The first arm of a palletizer ends in an upright housing around its elbow drive. Heights count from the arm's underside. The arm arrives as a box 200 mm wide and 158 mm high. A steel ring, 240.9 mm in diameter and 28 mm thick, sits inside the housing with its lower face at zero, and carries a 130 mm square motor that stands up to 213 mm; a 9 mm lead leaves the motor away from the arm, at 148 mm. The joint passes 1.5 kN·m of tipping and 1.7 kN·m of twist. A 254 mm round boss turns 10 mm below, and fitters must be able to see when the joint is straight. Sixty a year are wanted.

A round housing takes twist well and fits the ring. Stock tube of 254 × 6.35 mm has a bore of 241.3 mm, which leaves 0.2 mm around the ring for welding. That is the nominal bore: the tube's outside alone may be out by 1%, or 2.5 mm, so each ring is turned to 0.4 mm under the smallest bore measured in its own tube. Its outside matches the boss below.

The twist gives 1.7 × 10⁶ / (2π × 124² × 6.35) = 2.8 MPa of shear, and the tipping about 5 MPa. Stiffness and weld size matter more than strength here.

The top is sawn at 9°. At the arm's side the wall rises to 164 mm, and at the corners of the box it is still within 2 mm of the top, so the arm has a wall to be welded to. At the free end it drops to 124 mm, and the motor's lead passes over the rim with about 19 mm to spare. A level cut at the arm's height would stand in its way.

The material is mild steel, for welding. A 3 mm mark, drilled 2 mm deep near the lower edge after welding, shows the straight position when it stands over a like mark in the boss.

The part in FreeCAD (millimetres):

```python
"""Elbow nose."""

import FreeCAD as App
import Part
from FreeCAD import Vector

JOINT_D, JOINT_WALL, NOSE_H, NOSE_SLOPE = 254, 6.35, 144, 9
MARK_D = 3
MARK_DEPTH = 2
MARK_IN = 6


def tube(d, wall, length):
    outer = Part.makeCylinder(d / 2, length)
    return outer.cut(Part.makeCylinder(d / 2 - wall, length))


def zero_mark(part, z):
    """Drills this part's mark; its mate is in the boss below. Both are drilled with the arm set straight, and stand one over the other at the elbow's zero."""
    return part.cut(Part.makeCylinder(MARK_D / 2, MARK_DEPTH, Vector(0, JOINT_D / 2, z), Vector(0, -1, 0)))


def make_elbow_nose():
    part = tube(JOINT_D, JOINT_WALL, 2 * NOSE_H)
    above = Part.makeBox(2 * JOINT_D, 2 * JOINT_D, 2 * NOSE_H, Vector(-JOINT_D, -JOINT_D, 0))
    slope = App.Placement(Vector(0, 0, NOSE_H), App.Rotation(Vector(0, 1, 0), NOSE_SLOPE))
    part = part.cut(above.transformed(slope.toMatrix()))
    return zero_mark(part, MARK_IN)


result = make_elbow_nose()
Part.show(result)
```
